The gear case of a milling head has an opening in its back, 396 x 218 mm, through which gears are fitted; this part closes it against oil without pump pressure, which only splashes there while the head is upright, but stands about 60 mm over the opening's lowest edge when the head works lying on its left side. It lies on a 1 mm rubber gasket in a milled pocket 440 x 262 mm with 13 mm corners, centred on the opening and 8 mm deep, and nothing may stand out of the pocket because a flat saddle is bolted over it. The iron round the opening can be tapped 13 mm deep, the cover comes off only for repairs, and 60 are needed a year.

The pocket leaves 7 mm above the gasket, and everything, screw heads included, must stay within it. A flat plate of S235, 6 mm thick, ends 1 mm below the saddle's face. Its outline and holes are cut by laser, which needs no tooling for 60 a year; then the holes are countersunk on a drill press and the plate is painted.

At 438 x 260 mm with 12 mm corners it has 1 mm of room all round. The seat is a band 22 mm wide, so the screws run close to its middle, on a rectangle of 416 x 238 mm. Twelve M6 screws stand 104 mm apart along the length and 119 mm along the ends, to press the gasket evenly. Their heads are countersunk: the cone is about 3.4 mm deep, which leaves 2.6 mm of plain hole below it, and about 4 mm of plate remains between each cone and the edge.

CAD program (OpenSCAD, mm):

```openscad
// Rear cover.

$fn = 96;

CLEARANCE = 6.6;  // M6
COUNTERSINK = 13.44;  // ISO 10642 M6
REAR_SIZE = [438, 260];
REAR_SCREWS = bolt_frame(416, 238, 5, 3);
REAR_THICK = 6;
REAR_CORNER = 12;
eps = 0.01;

// Places evenly spaced round a rectangle.
function bolt_frame(width, height, across, down, centre = [0, 0]) = [
    for (i = [0 : across - 1], k = [0 : down - 1])
        if (i == 0 || i == across - 1 || k == 0 || k == down - 1)
            centre + [width * (i / (across - 1) - 0.5), height * (k / (down - 1) - 0.5)]
];

module panel(size, radius) {
    offset(r = radius)
        square([size[0] - 2 * radius, size[1] - 2 * radius], center = true);
}

// Through holes with 90 degree countersinks, open at height z.
module countersink(points, z) {
    for (point = points)
        translate([point[0], point[1], 0]) {
            translate([0, 0, -eps])
                cylinder(d = CLEARANCE, h = z + 2 * eps);
            translate([0, 0, z - COUNTERSINK / 2])
                cylinder(r1 = 0, r2 = COUNTERSINK / 2 + eps, h = COUNTERSINK / 2 + eps);
        }
}

difference() {
    linear_extrude(REAR_THICK)
        panel(REAR_SIZE, REAR_CORNER);
    countersink(REAR_SCREWS, REAR_THICK);
}
```
